- Links a fold hinge to a gimbal's tilt motor, which it houses.
- Datum: tilt axis, z = 0 at the motor drum's seam, +z toward the phone.
- Fold: pivot along y at x = −73, z = −5; 5 mm shaft; fork gap 10.55 mm. A steel plate, 12.4 mm squared to 9.6 and 2 mm thick, is let into the +y side, turned by 61°.
- Open stop: a wall at z = 1.3, x = −81.5 to −79. Folded, the face at z = −1.2 lies on the housing below.
- Motor: three 1.7 mm thread-forming screws at radius 13.2 mm, at 0°, 120° and 240°. Board seats at z = −4.6; wires need room to z = −9.5; legs reach radius 15.6 mm.
- The turning 35 mm drum has a stop tooth at radius 14 to 15.85 mm, down to z = −2.
- Four 0.6 mm wires run from pivot to motor.
- Loads: 0.46 N m at the pivot; 3.6 N acting 93 mm along the tilt axis, from a 280 g phone and about 90 g of clamp, roll motor and cross arm.
- 60,000 a year.

The phone hangs 93 mm out along the tilt axis with its clamp and the roll motor, so with the head on its side they twist the arm with 3.6 N × 93 mm = 0.33 N m. An open channel is soft in twist. I therefore mould the arm in glass-filled nylon with a 1.6 mm deep recess round its opening, for a cover that is welded in and makes it a box.

The bar is 21 mm wide and 9.8 mm deep, and widens in 40 mm radii into the 35 mm motor cup. Two ribs along the middle leave a 3.2 mm duct for the wires. The pockets beside them keep the walls thin.

The knuckle is 10.3 mm wide, so it turns in the fork with about 0.1 mm a side. Its flat heel meets the open stop. A squared recess keys the steel plate.

In the cup, three bosses carry the motor, small pads centre its legs, and a tooth at 60° stops the rotor.

CAD program (CadQuery, mm):

```python
"""Upright arm."""

import math
import cadquery as cq

DRAFT = 0.7  # on moulded walls
CORNER_R = 0.8
PILOT = 1.35
BOSS = 3.8
DRUM_D, SEAM_GAP, STATOR_CUP, CUP_WALL = 35, 0.4, 11, 1.4
LEG_TOP = -2.3
LEG_R = 15.6
MOTOR_BOARD_Z = -4.6
SCREW_R = 13.2
LEG_ANGLES = (0, 120, 240)
TOOTH_AT = 60
MOTOR_SCREWS = [(SCREW_R * math.cos(math.radians(a)), SCREW_R * math.sin(math.radians(a))) for a in LEG_ANGLES]
LEAN = 29
KNUCKLE_R, KNUCKLE_W, HEEL = 7.5, 10.3, 6.3
KNUCKLE_BORE = 5.2
DETENT_D, DETENT_FLATS, DETENT_T = 12.4, 9.6, 2
ARM_L, ARM_W, ARM_FACE, ARM_AXIS, SHOULDER, ARM_BEVEL = 73, 21, -1.2, -5, 10.6, 0.7
ARM_COVER_T, DUCT_W = 1.6, 3.2

# the hollow curve that leads from the arm's side into the drum
FLARE_R = 40
FLARE_Y = ARM_W / 2 + FLARE_R
FLARE_X = -math.sqrt((DRUM_D / 2 + FLARE_R) ** 2 - FLARE_Y**2)
CHANNEL_END = -DRUM_D / 2 + 2


def rect(x0, x1, y0, y1, z):
    return cq.Workplane("XY", origin=((x0 + x1) / 2, (y0 + y1) / 2, z)).rect(abs(x1 - x0), abs(y1 - y0))


def turned(profile):
    """A profile of (radius, z) revolved about z."""
    return cq.Workplane("XZ").polyline(profile).close().revolve(360, (0, 0, 0), (0, 1, 0))


def pocket(sketch, depth, r=CORNER_R):
    """The room of a moulded pocket: its walls have draft, and meet the floor in a radius."""
    return sketch.extrude(-depth, taper=DRAFT).faces("<Z").edges().fillet(r)


def flare(x, inset=0):
    """Half the arm's width at x, where it widens toward the drum."""
    return FLARE_Y - math.sqrt((FLARE_R + inset) ** 2 - (x - FLARE_X) ** 2)


def stator_room():
    r = DRUM_D / 2 - CUP_WALL
    return turned([(0, CUP_WALL - STATOR_CUP), (r - 0.6, CUP_WALL - STATOR_CUP), (r - 0.07, CUP_WALL + 0.5 - STATOR_CUP), (r + 0.05, 0), (0, 0)])


def stator_fittings():
    """Three bosses with pads that centre the motor base, and the tooth that stops the rotor."""
    floor = CUP_WALL - STATOR_CUP - 0.2
    boss = cq.Workplane("XY", origin=(SCREW_R + 0.8, 0, floor)).slot2D(5.4, BOSS).extrude(MOTOR_BOARD_Z - floor, taper=DRAFT)
    pad = rect(LEG_R + 0.15, 16.6, -1, 1, MOTOR_BOARD_Z - 0.5).extrude(LEG_TOP - 0.4 - MOTOR_BOARD_Z + 0.5)
    tooth = rect(14.9, 16.7, -0.95, 0.95, floor).extrude(-0.7 - floor, taper=DRAFT)
    fittings = [part.rotate((0, 0, 0), (0, 0, 1), a) for a in LEG_ANGLES for part in (boss, pad)]
    return [*fittings, tooth.rotate((0, 0, 0), (0, 0, 1), TOOTH_AT)]


def arm_plan(z):
    r, w = DRUM_D / 2, ARM_W / 2
    x = FLARE_X * r / (r + FLARE_R)
    y = FLARE_Y * r / (r + FLARE_R)
    mid = (FLARE_X + x) / 2
    return (
        cq.Workplane("XY", origin=(0, 0, z))
        .moveTo(-ARM_L, -w)
        .lineTo(FLARE_X, -w)
        .threePointArc((mid, -flare(mid)), (x, -y))
        .threePointArc((r, 0), (x, y))
        .threePointArc((mid, flare(mid)), (FLARE_X, w))
        .lineTo(-ARM_L, w)
        .close()
    )


def arm_channel(inset, z):
    r, w, neck = DRUM_D / 2, ARM_W / 2 - inset, KNUCKLE_W / 2 - inset
    x0 = -ARM_L + KNUCKLE_R + 0.3
    x1 = -ARM_L + SHOULDER + inset + 0.2
    y_in, y_out = math.sqrt(r**2 - CHANNEL_END**2), flare(CHANNEL_END, inset)
    mid = (FLARE_X + CHANNEL_END) / 2
    return (
        cq.Workplane("XY", origin=(0, 0, z))
        .moveTo(x0, -neck)
        .lineTo(x1, -neck)
        .lineTo(x1, -w)
        .lineTo(FLARE_X, -w)
        .threePointArc((mid, -flare(mid, inset)), (CHANNEL_END, -y_out))
        .lineTo(CHANNEL_END, -y_in)
        .threePointArc((-r, 0), (CHANNEL_END, y_in))
        .lineTo(CHANNEL_END, y_out)
        .threePointArc((mid, flare(mid, inset)), (FLARE_X, w))
        .lineTo(x1, w)
        .lineTo(x1, neck)
        .lineTo(x0, neck)
        .close()
    )


def arm_room(z):
    """On either side of the wires' duct."""
    inset, r = 2.2, DRUM_D / 2 + 0.7
    x0, y0, w = SHOULDER + 2.4 - ARM_L, DUCT_W / 2 + 1.1, ARM_W / 2 - inset
    mid = (FLARE_X + CHANNEL_END) / 2
    return (
        cq.Workplane("XY", origin=(0, 0, z))
        .moveTo(x0, y0)
        .lineTo(-math.sqrt(r**2 - y0**2), y0)
        .threePointArc((-math.sqrt(r**2 - 6**2), 6), (CHANNEL_END, math.sqrt(r**2 - CHANNEL_END**2)))
        .lineTo(CHANNEL_END, flare(CHANNEL_END, inset))
        .threePointArc((mid, flare(mid, inset)), (FLARE_X, w))
        .lineTo(x0, w)
        .close()
        .offset2D(-1.1)
        .offset2D(1.1)  # rounds the corners
    )


def knuckle_plane(y=0):
    return cq.Workplane("XZ", origin=(-ARM_L, y, ARM_AXIS))


def knuckle_groove():
    groove = rect(-ARM_L - KNUCKLE_R - 1, -ARM_L + KNUCKLE_R + 2, -1.25, 1.25, 3).extrude(ARM_AXIS - 3, taper=DRAFT)
    return groove.cut(knuckle_plane().circle(4).extrude(2, both=True))


edge, ledge, floor = ARM_FACE - ARM_BEVEL, ARM_FACE - ARM_COVER_T, CUP_WALL + 0.4 - STATOR_CUP

arm = arm_plan(edge).extrude(-STATOR_CUP - edge, taper=DRAFT).faces("<Z").edges("not <X").fillet(2)
arm = arm.union(arm_plan(edge).extrude(ARM_BEVEL, taper=45))
for s in (-1, 1):
    shoulder = [(-ARM_L - 1, s * KNUCKLE_W / 2), (SHOULDER - ARM_L - 0.1, s * KNUCKLE_W / 2), (SHOULDER - ARM_L + 0.05, s * 12), (-ARM_L - 1, s * 12)]
    arm = arm.cut(cq.Workplane("XY", origin=(0, 0, -12)).polyline(shoulder).close().extrude(12))

knuckle = knuckle_plane().circle(KNUCKLE_R).extrude(KNUCKLE_W / 2, both=True)
heel = (
    knuckle_plane()
    .polyline([(0, 0), (0, HEEL), (0.12 - KNUCKLE_R, HEEL), (0.02 - KNUCKLE_R, 0)])
    .close()
    .extrude(KNUCKLE_W / 2, both=True)
)
arm = arm.union(knuckle.union(heel))
arm = arm.union(cq.Workplane("XY", origin=(0, 0, edge)).circle((DRUM_D - 0.1) / 2).extrude(-SEAM_GAP / 2 - edge))

# lug beside the tilt drum
arm = arm.union(rect(-2.3, 0.7, -DRUM_D / 2 - 2.4, -DRUM_D / 2 + 1, -3).extrude(ARM_FACE + 3))
arm = arm.union(rect(-2.3, 0.7, -DRUM_D / 2 - 2.4, -DRUM_D / 2 - 0.4, ARM_FACE).extrude(8.5 - ARM_FACE, taper=1.5))

arm = arm.cut(stator_room())
for fitting in stator_fittings():
    arm = arm.union(fitting)
pilot_hole = turned([(0, MOTOR_BOARD_Z), (PILOT / 2 + 0.25, MOTOR_BOARD_Z), (PILOT / 2, MOTOR_BOARD_Z - 0.3), (PILOT / 2, -9.1), (0, -9.1)])
for x, y in MOTOR_SCREWS:
    arm = arm.cut(pilot_hole.translate((x, y, 0)))

arm = arm.cut(arm_channel(1.5, ARM_FACE).extrude(-ARM_COVER_T))
room = pocket(arm_room(ledge), ledge - floor)
arm = arm.cut(room).cut(room.mirror("XZ"))
arm = arm.cut(pocket(rect(KNUCKLE_R + 1.5 - ARM_L, 2.5 - DRUM_D / 2, -DUCT_W / 2, DUCT_W / 2, 0), -floor))

arm = arm.cut(knuckle_groove())
arm = arm.cut(knuckle_plane().circle(KNUCKLE_BORE / 2).extrude(6, both=True))
detent_y = KNUCKLE_W / 2 - DETENT_T
detent = (
    knuckle_plane(detent_y)
    .transformed(rotate=(0, 0, LEAN - 90))
    .rect(DETENT_FLATS + 0.15, DETENT_FLATS + 0.15)
    .extrude(detent_y - 6)
    .intersect(knuckle_plane(detent_y).circle((DETENT_D + 0.2) / 2).extrude(detent_y - 6))
)
arm = arm.cut(detent)

result = arm
```
